- The lid of a floor-station control cabinet, which is carried by a handle on top; it weighs about 20 kg.
- Datum: middle of the cabinet's top face, z = 0; the door is toward −y.
- The walls' upper edges lie at z = −1.5. Their outer faces are at x = ±200 and y = 105.
- The walls' own front lips lie in the plane y = −90 and end at x = ±168. The opening between them needs an upper frame in the same plane.
- The door's seal runs 13 to 23 mm below the top on that plane.
- Handle: two M5 screws from below, at x = ±46, y = 0.
- A door stay's 12 mm wide lug is welded underneath at x = 83, from the front frame back to y = −8.5. It pulls with about 250 N when the open door is pushed.
- 300 a year, indoors.

The roof has to close the top and also finish the door frame, so I make both from one 1.5 mm DC01 sheet with a single bend. DC01 folds cleanly and welds to the walls.

The front lip goes down to 26 mm, which puts the whole seal on metal with 3 mm to spare. It is 335 mm wide, so it drops between the walls' lips with 0.5 mm free at each end, ready for welding. The flat part is 400 mm wide and lies on the edges of the side and back walls. Its front corners reach forward to y = −90, level with the lip's face, so they cover the walls' front lips too.

Corners that began where the bend ends, at y = −87, would be simpler to cut, but wouldn't quite close the top: the walls' lips are 1.5 mm thick and end at y = −88.5, so behind each one a slit 1.5 mm wide and about 30 mm long would open into the cabinet. A relief cut 1 mm wide at each end of the bend keeps the corners out of the fold. It runs back to y = −86, 1 mm past the bend, and the weld then fills it.

The lip also stiffens the front edge, close to where the stay's lug pulls. The handle needs only two 5.5 mm holes. The laser cuts these with the outline, and the outer cut edges are broken by 0.3 mm before painting.

CAD program (CadQuery, mm):

```python
"""Tall roof."""

import cadquery as cq

EDGE_BREAK = 0.3  # on the cut edges of pieces that are too long to tumble
SHEET = 1.5
DOOR_DEPTH, DOOR_GAP = 10, 5
LIP_SIDE, LIP_END = 32, 26
RELIEF_W, RELIEF_DEPTH = 1, 4  # the cut at each end of a lid's bend; depth: from the lip's face
TALL_W, TALL_D = 400, 210
HANDLE_PITCH = 92
HANDLE_CLEAR = 5.5

back = TALL_D / 2
front = DOOR_DEPTH + DOOR_GAP - TALL_D / 2  # the outer face of the frame that the door shuts against
half = TALL_W / 2 - LIP_SIDE - 0.5  # half: of the lip's length
corner_x = half + RELIEF_W
corner_w = TALL_W / 2 - corner_x
relief_y = front + RELIEF_DEPTH

# The folded sheet; the inner radius is one thickness. Its outside lies on z = 0
lid = (
    cq.Workplane("YZ")
    .moveTo(back, 0)
    .lineTo(front + 2 * SHEET, 0)
    .tangentArcPoint((front, -2 * SHEET), relative=False)
    .lineTo(front, -LIP_END)
    .lineTo(front + SHEET, -LIP_END)
    .lineTo(front + SHEET, -2 * SHEET)
    .tangentArcPoint((front + 2 * SHEET, -SHEET), relative=False)
    .lineTo(back, -SHEET)
    .close()
    .extrude(half, both=True)
)
lid = lid.union(
    cq.Workplane("XY", origin=(0, relief_y, -SHEET))
    .box(TALL_W, back - relief_y, SHEET, centered=(True, False, False))
)

# the corners cover the walls' lips
lid = lid.union(
    cq.Workplane("XY", origin=(0, front + RELIEF_DEPTH / 2, -SHEET))
    .rarray(2 * corner_x + corner_w, 1, 2, 1)
    .rect(corner_w, RELIEF_DEPTH)
    .extrude(SHEET)
)

lid = (
    lid.faces(">Z")
    .workplane(origin=(0, 0, 0))
    .rarray(HANDLE_PITCH, 1, 2, 1)
    .hole(HANDLE_CLEAR)
)

# Long cut edges: back, sides and the lip's free end
piece = lid.edges("(|X and (>Y or <Z)) or (|Y and (<X or >X))").chamfer(EDGE_BREAK)

# Short cut edges: front of the corners, reliefs and ends of the lip
for side in (1, -1):
    piece = piece.cut(
        cq.Workplane("YZ", origin=(side * corner_x, 0, 0))
        .pushPoints([(front, 0), (front, -SHEET)])
        .polygon(4, 2 * EDGE_BREAK)
        .extrude(side * corner_w)
    )
piece = piece.cut(
    cq.Workplane("XZ", origin=(0, relief_y, -SHEET / 2))
    .rarray(2 * corner_x, SHEET, 2, 2)
    .polygon(4, 2 * EDGE_BREAK)
    .extrude(RELIEF_DEPTH)
)
piece = piece.cut(
    cq.Workplane("XY", origin=(0, front + SHEET / 2, -LIP_END))
    .rarray(2 * half, SHEET, 2, 2)
    .polygon(4, 2 * EDGE_BREAK)
    .extrude(LIP_END - 2 * SHEET)
)

result = piece
```
